This is the moving cutter of one-handed pruning shears: it slices green stems against a fixed hook whose flat front face it slides on, the hook's hollow being a 34.5 mm arc about (-18, 35) and its back a 50 mm arc about (-26.3, 27), in mm from the pivot with the jaws closed and y towards the tips. It turns through 42° on an 8.95 mm bolt shoulder 3.7 mm long, under a 14 mm head that must clamp it with 150 N, and its handle takes a tang up to 4.2 mm thick, reaching no lower than y = -43.6, with M4 × 8 screws arriving through a 4 mm seat at (11.3, -18.3) and (13, -28.5). The hand's 300 N, 100 mm out, becomes 1,200 N on a stem 25 mm out; the owner resharpens it on a whetstone, it works in sap and rain, and 100,000 a year are wanted.

The clamping head decides the thickness: at 4 mm the blade is thicker than the 3.7 mm shoulder, so the head presses it onto the hook. It also fits the slot.

O1 tool steel at 54 HRC holds an edge and still takes a stone. It is blanked, drilled and tapped soft, hardened, ground and hard chromed, and its edge is ground last.

The edge is a convex 50 mm arc that enters the stem gradually and stays inside the hook's back. Its bevel is 23° for 1.4 mm, then 12.5°, all on the outer face, so the inner face can slide on the hook. That face is 0.08 mm hollow, to bear at the heel and at the crossing point.

The tang is 8 mm wide at the lower screw. About 13.5 N m remains there, on a modulus of 37 mm³: 360 MPa, well under yield.

The model, in CadQuery:

```python
"""Blade."""

from math import cos, radians, sin, tan
import cadquery as cq

STEEL_T = 4
PIVOT_D, BORE_CHAMFER = 9, 0.3
EDGE_AT, EDGE_R, HEEL_ANGLE, TIP_ANGLE = (-28.2, 26.3), 50, -28, 42
EDGE_BEVEL, EDGE_WIDTH, BROAD_BEVEL = 23, 1.4, 12.5
EDGE_STOCK = 0.3  # the bevels cut through so much of the blank's rim, so that the edge is wholly ground
CAMBER_FROM, CAMBER_TO, CAMBER = -13, 59, 0.08  # the blade's inner face is hollow from heel to tip: drawn down at the pivot, it springs the tip 0.25 against the hook
SPINE = [(1.5, 33, 150), (-15.6, -7, 13)]
BLADE_TANG = [(6.3, -18.8, 4), (10, -32, 20), (10.6, -43.5, 2.5), (16.6, -43.5, 2.5), (17.5, -13.5, 3)]
NOTCH = (11.5, -3, 9)
CHAMFER_DEPTH, CHAMFER_ANGLE = 1, 30
CHAMFER_PATHS = [[(9, 62, 0), SPINE[0], (-15.2, -6, 14), (-3, -19, 0)], [(19, -13.5, 0), NOTCH, (17, 4.5, 0)]]
BLADE_SCREWS = [(11.3, -18.3), (13, -28.5)]
SCREW_D = 4


def polar(centre, radius, angle):
    return centre[0] + radius * cos(radians(angle)), centre[1] + radius * sin(radians(angle))


def path(corners):
    """An open run of lines with rounded corners."""
    run = cq.Workplane("XY").moveTo(*corners[0][:2])
    for before, (x, y, radius), after in zip(corners, corners[1:], corners[2:]):
        corner = cq.Vector(x, y)
        back = (cq.Vector(*before[:2]) - corner).normalized()
        onward = (cq.Vector(*after[:2]) - corner).normalized()
        setback = radius / tan(back.getAngle(onward) / 2)
        start, end = corner + back * setback, corner + onward * setback
        run = run.lineTo(start.x, start.y).tangentArcPoint((end.x, end.y), relative=False)
    return run.lineTo(*corners[-1][:2])


def blade_outline():
    rim = EDGE_R + EDGE_STOCK
    tip, heel = polar(EDGE_AT, rim, TIP_ANGLE), polar(EDGE_AT, rim, HEEL_ANGLE)
    middle = polar(EDGE_AT, rim, (HEEL_ANGLE + TIP_ANGLE) / 2)
    return path([tip, *SPINE, *BLADE_TANG, NOTCH, heel]).threePointArc(middle, tip).close()


def radial_plane(centre, angle):
    """Upright through centre, its x along the radius at that angle."""
    return cq.Plane((*centre, 0), xDir=(*polar((0, 0), 1, angle), 0), normal=(*polar((0, 0), 1, angle - 90), 0))


shoulder = EDGE_WIDTH * tan(radians(EDGE_BEVEL))
top = STEEL_T + 0.5
blade = blade_outline().extrude(STEEL_T).edges("|Z").edges(">Y").fillet(0.8)

# camber, as it is before the nut is tightened
camber = (
    cq.Workplane("YZ")
    .moveTo(CAMBER_FROM, 0)
    .threePointArc(((CAMBER_FROM + CAMBER_TO) / 2, CAMBER), (CAMBER_TO, 0))
    .lineTo(CAMBER_TO, -1)
    .lineTo(CAMBER_FROM, -1)
    .close()
    .extrude(EDGE_R, both=True)
)
blade = blade.cut(camber)

# edge bevel and broad bevel
bevels = (
    cq.Workplane(radial_plane(EDGE_AT, HEEL_ANGLE))
    .polyline([
        (EDGE_R + 1, -tan(radians(EDGE_BEVEL))),
        (EDGE_R + 1, top),
        (EDGE_R - EDGE_WIDTH - (top - shoulder) / tan(radians(BROAD_BEVEL)), top),
        (EDGE_R - EDGE_WIDTH, shoulder),
    ])
    .close()
    .revolve(90, (0, 0), (0, 1))
)
blade = blade.cut(bevels)

# chamfers of spine and notch
slope = tan(radians(CHAMFER_ANGLE))
for corners in CHAMFER_PATHS:
    (x0, y0), (x1, y1) = corners[0][:2], corners[1][:2]
    across = cq.Plane((x0, y0, STEEL_T - CHAMFER_DEPTH), xDir=(y0 - y1, x1 - x0, 0), normal=(x1 - x0, y1 - y0, 0))
    chamfer = (
        cq.Workplane(across)
        .polyline([(-2, -2 * slope), (3, 3 * slope), (-2, 3 * slope)])
        .close()
        .sweep(path(corners).wire())
    )
    blade = blade.cut(chamfer)

result = (
    blade.copyWorkplane(cq.Workplane("XY", origin=(0, 0, STEEL_T)))
    .pushPoints([(0, 0)])
    .cskHole(PIVOT_D, PIVOT_D + 2 * BORE_CHAMFER, 90)
    .pushPoints(BLADE_SCREWS)
    .hole(SCREW_D)
)
```
